This is the pressure body of a compact air cylinder, 10,000 a year. Distances run along the axis from the front face.

- A 39.85 mm piston slides inside; its seal, fitted but not yet squeezed, is about 41 mm across. Its soft stop lands at 78 mm; the seal then reaches 72.1 mm, and up to 0.8 mm further as the stop squeezes.
- The front cover has a 40.9 mm flange to 7.4 mm and a 39.94 mm pilot to 11.6 mm, with an O-ring at 8.8 to 10.8 mm. A DIN 472 ring, 41 × 1.75, holds it, front face at 3.8 mm.
- Air enters behind the pilot and behind the piston seal, from two R 1/8 fittings on one side.
- M5 socket screws on a 40 mm square, from either end, heads sunk.
- 4 mm round switches and flat M3 nuts (5.5 × 1.8 mm) slide in lengthwise.
- Proof pressure 1.5 MPa; 4.8 kN blows at both ends.
- At most 95 × 60 × 65 mm and 350 g.

Switch grooves and nut rails run lengthwise, so at 10,000 a year one extrusion die in 6063-T6 pays for itself. The centre stays solid and is bored 78 mm deep, leaving a 6.5 mm rear wall with no joint to leak. A 2 mm radius leads the stop's blow from that wall into the tube.

The port pockets are 9.4 mm deep. From the 52 mm square they would cut into the bore, so a 5 mm ridge carries them. Their floors are cut flat, 1.6 mm above the bore: the 2.5 mm point of an ordinary 8.4 mm drill would break through, at the front port into the O-ring's seat. The 3 mm air passages are offset from the port centres: the front one opens behind the O-ring, the rear one behind the piston seal.

The mouth is 41 mm, about the size of the fitted piston seal, which therefore passes the ring groove almost unsqueezed. A 30° step leads it into the 40 mm bore. Honing after drilling removes the passage burrs, and hard anodising gives the piston a wearing surface.

The part in CadQuery (millimetres):

```python
"""Body."""

import math
import cadquery as cq

BORE = 40
STROKE = 45
BODY_L = 39.5 + STROKE
BODY_W = 52
HALF = BODY_W / 2
CORNER = 3.4  # chamfer on the four long corners
RIDGE_H, RIDGE_TOP, RIDGE_FOOT = 5, 14, 15
SWITCH_Y, SWITCH_DEPTH = 11.1, 2.9  # centre of a round switch groove
SWITCH_D, SWITCH_MOUTH = 4.3, 3.2  # takes a 4 mm round switch
RECESS_DEPTH, RECESS_FLOOR = 3, 26  # flanks at 45 degrees
RECESS_MOUTH = RECESS_FLOOR + 2 * RECESS_DEPTH
RAIL_W, RAIL_LIP = 8, 0.9
SLOT_W, SLOT_MOUTH, SLOT_H = 6, 4.2, 2  # under the lips it takes a switch holder's flat M3 nut (DIN 562), 5.5 wide and 1.8 thick
SLOT_DEPTH = RAIL_LIP + SLOT_H  # sized to the standard nut
EDGE_R, BLUNT_R = 0.4, 1  # die radii at square and at blunt corners
MOUNT_PITCH, MOUNT_D = 40, 5.5
CBORE_D, CBORE_DEPTH = 9, 7
PORT_X = (11, BODY_L - 8)
PORT_D, PORT_PITCH, PORT_FULL_THREAD = 9.728, 0.907, 6.2
PORT_THREAD_L = round(PORT_FULL_THREAD + 2 * PORT_PITCH, 1)  # with the run-out that the tap's lead leaves
PORT_DEPTH = round(PORT_THREAD_L + 1.5 * PORT_PITCH, 1)
PORT_DRILL, PORT_MOUTH = 8.4, 10.6
PORT_Z = HALF + RIDGE_H
PASSAGE_D = 3
PASSAGE_X = (PORT_X[0] + 2.4, PORT_X[1] - 2)  # from the ports' floors into the bore: behind the O-ring, and ahead of the floor's radius
RING_GROOVE_D, RING_GROOVE_W = 43.5, 1.85
RING_X = 3.8  # the standard's edge margin
SEAT_D, SEAT_L = 41, RING_X + 3.8
RAMP = 30  # degrees: the step that leads the seals into the bore and stops the front cover
STEP_L = (SEAT_D - BORE) / 2 / math.tan(math.radians(RAMP))
BORE_DEPTH, FLOOR_R = 78, 2  # the rear wall takes the piston's blow, and the radius leads it into the tube
LEAD = 0.3  # chamfer on the mouths of bore and counterbores


def on_corner_post(vertex):
    return min(abs(vertex.X), abs(vertex.Y)) > (RECESS_FLOOR + RECESS_DEPTH) / 2


def body_profile():
    """The extrusion's section: ridge and switch grooves on top, a nut rail on the other three sides."""
    flat = HALF - CORNER
    outline = [
        (RIDGE_FOOT / 2, HALF), (RIDGE_TOP / 2, PORT_Z), (-RIDGE_TOP / 2, PORT_Z), (-RIDGE_FOOT / 2, HALF),
        (-flat, HALF), (-HALF, flat), (-HALF, -flat), (-flat, -HALF),
        (flat, -HALF), (HALF, -flat), (HALF, flat), (flat, HALF),
    ]
    right = [
        (RECESS_MOUTH / 2, HALF), (RECESS_FLOOR / 2, HALF - RECESS_DEPTH),
        (RAIL_W / 2, HALF - RECESS_DEPTH), (RAIL_W / 2, HALF),
    ]
    left = [(-x, y) for x, y in right]
    slot = [
        (-SLOT_MOUTH / 2, HALF), (-SLOT_MOUTH / 2, HALF - RAIL_LIP),
        (-SLOT_W / 2, HALF - RAIL_LIP), (-SLOT_W / 2, HALF - SLOT_DEPTH),
        (SLOT_W / 2, HALF - SLOT_DEPTH), (SLOT_W / 2, HALF - RAIL_LIP),
        (SLOT_MOUTH / 2, HALF - RAIL_LIP), (SLOT_MOUTH / 2, HALF),
    ]
    sides = [cq.Location((0, 0, 0), (0, 0, 1), side) for side in (90, 180, 270)]

    profile = cq.Sketch().polygon(outline + outline[:1])
    for recess in (left, right, slot):
        profile = profile.push(sides).polygon(recess + recess[:1], mode="s").reset()
    return (
        profile
        .push([(-SWITCH_Y, HALF - SWITCH_DEPTH), (SWITCH_Y, HALF - SWITCH_DEPTH)])
        .circle(SWITCH_D / 2, mode="s")
        .reset()
        .push([(-SWITCH_Y, HALF - SWITCH_DEPTH / 2), (SWITCH_Y, HALF - SWITCH_DEPTH / 2)])
        .rect(SWITCH_MOUTH, SWITCH_DEPTH, mode="s")
        .reset()
        .clean()
        .vertices().filter(lambda v: not on_corner_post(v)).fillet(EDGE_R)
        .reset()
        .vertices().filter(on_corner_post).fillet(BLUNT_R)
        .reset()
    )


body = cq.Workplane("YZ").placeSketch(body_profile()).extrude(BODY_L)

# bore with its mouth, cover seat, step and floor radius; ring groove
bore = (
    cq.Workplane("XY")
    .moveTo(0, 0)
    .lineTo(BORE_DEPTH, 0)
    .lineTo(BORE_DEPTH, BORE / 2 - FLOOR_R)
    .tangentArcPoint((BORE_DEPTH - FLOOR_R, BORE / 2), relative=False)
    .lineTo(SEAT_L + STEP_L, BORE / 2)
    .lineTo(SEAT_L, SEAT_D / 2)
    .lineTo(RING_X + RING_GROOVE_W, SEAT_D / 2)
    .lineTo(RING_X + RING_GROOVE_W, RING_GROOVE_D / 2)
    .lineTo(RING_X, RING_GROOVE_D / 2)
    .lineTo(RING_X, SEAT_D / 2)
    .lineTo(LEAD, SEAT_D / 2)
    .lineTo(0, SEAT_D / 2 + LEAD)
    .close()
    .revolve(360, (0, 0), (1, 0))
)
body = body.cut(bore)

# mounting holes, counterbored from both ends
for end in (cq.Workplane("ZY"), cq.Workplane("YZ", origin=(BODY_L, 0, 0))):
    body = (
        body.copyWorkplane(end)
        .rarray(MOUNT_PITCH, MOUNT_PITCH, 2, 2)
        .cboreHole(MOUNT_D, CBORE_D, CBORE_DEPTH, depth=BODY_L / 2)
        .copyWorkplane(end)
        .rarray(MOUNT_PITCH, MOUNT_PITCH, 2, 2)
        .cskHole(CBORE_D, CBORE_D + 2 * LEAD, 90, depth=CBORE_DEPTH)
    )

# ports: thread, flat-bottomed pocket, air passage
top = cq.Workplane("XY", origin=(0, 0, PORT_Z))
body = (
    body.copyWorkplane(top)
    .pushPoints([(x, 0) for x in PORT_X])
    .cskHole(PORT_D, PORT_MOUTH, 90, depth=PORT_THREAD_L)
    .copyWorkplane(top)
    .pushPoints([(x, 0) for x in PORT_X])
    .hole(PORT_DRILL, depth=PORT_DEPTH)
    .copyWorkplane(top)
    .pushPoints([(x, 0) for x in PASSAGE_X])
    .hole(PASSAGE_D, depth=PORT_Z - BORE / 2 + 1)
)

result = body
```
